To change the belt behind a moulder's top cutter, the fitter takes off this lid, which closes the front of a sheet-metal belt guard, and the spindle must stay in place meanwhile. Seen from the front and measured from the spindle's axis, a thick steel motor plate stands 75 mm to the right, from 156 mm below the axis down, and runs on forward past the guard, the guard's free side wall lies 113 mm to the left, its foot is 365 mm below, and above the axis the guard has a front of its own, with a slot for the spindle that reaches 89 mm to the left, 51 mm to the right and 49 mm up. The spindle's barrel ends in a 94 mm round cap that moves in and out through the lid's plane and stands at most 15.5 mm ahead of it; behind the cap a belt pulley turns at about 6,000 rpm; there is dust but no load, and 360 lids are made a year.

The spindle stays in, so the lid can't have a closed hole round it. Its top edge stops 1 mm below the axis, with a half-round notch of 51 mm radius that clears the barrel's cap by 4 mm. The guard's own front should cover the upper half, but its slot leaves a gap 42 mm wide to the left of the cap, through which fingers reach the running pulley. The lid can't close that gap, as it has to come down past the barrel, so the guard's designer is asked to replace the slot with a half-round of 49 mm radius about the spindle's axis, which clears the cap by 2 mm. The bottom cutter has the same guard, with its spindle 38 mm further to the left in it, so it then needs a guard of its own, with the half-round there. Until both guards are made so, the gap is open, and neither cutter may run.

With the barrel set fully forward, the cap stands 15.5 mm ahead of the lid, and a finger fits in behind it. So the lid's notch has a 1.5 mm band welded on in front, round the outside of the edge, which reaches 17 mm ahead of the lid's face and so laps the cap by 1.5 mm. The same band is asked for on the bottom cutter's lid and on both guards' half-rounds, where it is 18.5 mm wide, as the guard's front lies 1.5 mm behind the lid's. Inside the edge, the guard's band would leave the 95 mm barrel no play. Until these three bands are on too, a finger still fits in behind the caps, and neither cutter may run.

It is 1.5 mm DC01, cut by laser and bent twice, with the band rolled from a strip of the same sheet, which suits 360 a year of a cover that carries nothing. On the right, a 26 mm flange turns forward along the motor plate and takes two M6 screws, 170 mm apart, that can be reached from outside the guard. On the left, a 12 mm flange turns back over the guard's free side with 1.5 mm of play. That lap covers the joint, and the lid carries no load, so this side needs no screws. With two screws out, the lid comes forward off the lap, then down clear of the barrel.

The part in build123d (millimetres):

```python
"""Top guard lid. x runs to the right and z up from the spindle's axis; y runs to the rear from the front of the machine's base, which puts the lid's back at y = 470."""

from build123d import *

ADD, CUT = Mode.ADD, Mode.SUBTRACT
UP = (0, 0, 1)
RIGHT = (1, 0, 0)
AFT = (0, 1, 0)
BUTTON = "Button screw"
CLEARANCE = {3: 3.4, 4: 4.5, 5: 5.5, 6: 6.6, 8: 9, 10: 11, 12: 13.5, 16: 17.5}
COUNTERBORE = {3: 6.5, 4: 8, 5: 10, 6: 11, 8: 15, 10: 18, 12: 20}


class Screws:
    """A pattern of screws: way points into the tapped piece, grip is what lies under the head."""

    def __init__(self, kind, d, length, grip, way, places):
        self.kind, self.d, self.length, self.grip, self.way, self.places = kind, d, length, grip, way, places


def aimed(point, way, x_dir=None):
    """The place whose z axis points along way."""
    return Plane(origin=point, x_dir=x_dir or (AFT if abs(Vector(way).X) > 0.99 else Vector(RIGHT) - Vector(way) * Vector(way).X), z_dir=way).location


WAY_W = 150
BARREL_D = 95
LEVEL_MOTOR_Y = 541
GUARD_W, GUARD_Z, GUARD_DEPTH, GUARD_T = 188, (-365, 56), 70, 1.5
GUARD_FRONT_Y = LEVEL_MOTOR_Y - 1 - GUARD_DEPTH
BARREL_GAP_D = BARREL_D + 7
NOTCH_BAND_L = 17  # ahead of the lid's face: it laps the barrel's cap at the end of its axial setting


def across(axis, at):
    """The sketch plane square to an axis: y and z across X, x and z across Y, x and y across Z."""
    return {"X": Plane.YZ.offset(at), "Y": Plane.XZ.offset(-at), "Z": Plane.XY.offset(at)}[axis]


def pushed(sketch, axis, span, mode):
    extrude(sketch, span[1] - span[0], dir={"X": RIGHT, "Y": AFT, "Z": UP}[axis], mode=mode)


def outline(points, plane):
    """A closed sketch through (u, v), or (u, v, radius) at a rounded corner."""
    with BuildSketch(plane) as sketch:
        Polygon(*[p[:2] for p in points], align=None)
        for u, v, radius in (p for p in points if len(p) > 2):
            fillet(sketch.vertices().sort_by_distance((u, v, 0))[0], radius)
    return sketch.sketch


def prism(points, axis, span, mode=ADD):
    pushed(outline(points, across(axis, span[0])), axis, span, mode)


def boss(d, axis, span, *centres, mode=ADD):
    with BuildSketch(across(axis, span[0])) as sketch:
        with Locations(*map(tuple, centres or [(0, 0)])):
            Circle(d / 2)
    pushed(sketch.sketch, axis, span, mode)


def bore(d, axis, span, *centres):
    boss(d, axis, span, *centres, mode=CUT)


def folded(points, t, axis, span, radius=None):
    """Sheet of thickness t that lies to the left of a line of points, bent at each of them to an inside radius."""
    radius, line = radius or t, [Vector(p[:2]) for p in points]
    ways = [(b - a).normalized() for a, b in zip(line, line[1:])]
    near, far = [], []
    for p, a, b in zip(line, [ways[0], *ways], [*ways, ways[-1]]):
        q, turn = p + Vector(-(a + b).Y, (a + b).X) * (t / (1 + a.dot(b))), a.cross(b).Z
        near.append((p.X, p.Y, radius + t * (turn > 0)) if abs(turn) > 1e-6 else (p.X, p.Y))
        far.append((q.X, q.Y, radius + t * (turn < 0)) if abs(turn) > 1e-6 else (q.X, q.Y))
    prism(near + far[::-1], axis, span)


def drill(d, places, way, span):
    with Locations(*[aimed(Vector(p) + Vector(way) * (sum(span) / 2), way) for p in places]):
        Cylinder(d / 2, abs(span[1] - span[0]), mode=CUT)


def cleared(screws, sunk=0):
    drill(CLEARANCE[screws.d], screws.places, screws.way, (-screws.grip, 0))
    if sunk:
        drill(COUNTERBORE[screws.d], screws.places, screws.way, (-screws.grip - sunk, -screws.grip))


def guard_lid_screws(side):
    return Screws(BUTTON, 6, 12, GUARD_T, (side, 0, 0), [(side * WAY_W / 2, GUARD_FRONT_Y - 16, z) for z in (-340, -170)])


side = 1

near, far, y = side * WAY_W / 2, side * (WAY_W / 2 - GUARD_W - GUARD_T), GUARD_FRONT_Y
with BuildPart() as lid:
    folded([(near, y - 26), (near, y), (far, y), (far, y + 12)][::side], GUARD_T, "Z", (GUARD_Z[0], -1))
    r, band = BARREL_GAP_D / 2 + GUARD_T, (y - GUARD_T - NOTCH_BAND_L, y - GUARD_T)
    boss(2 * r, "Y", band)  # the band, welded on round the notch
    prism([(-r - 1, -1), (r + 1, -1), (r + 1, r + 1), (-r - 1, r + 1)], "Y", band, CUT)  # open at the top, as the notch is
    bore(BARREL_GAP_D, "Y", (band[0], y))
    cleared(guard_lid_screws(side))

result = lid.part
```
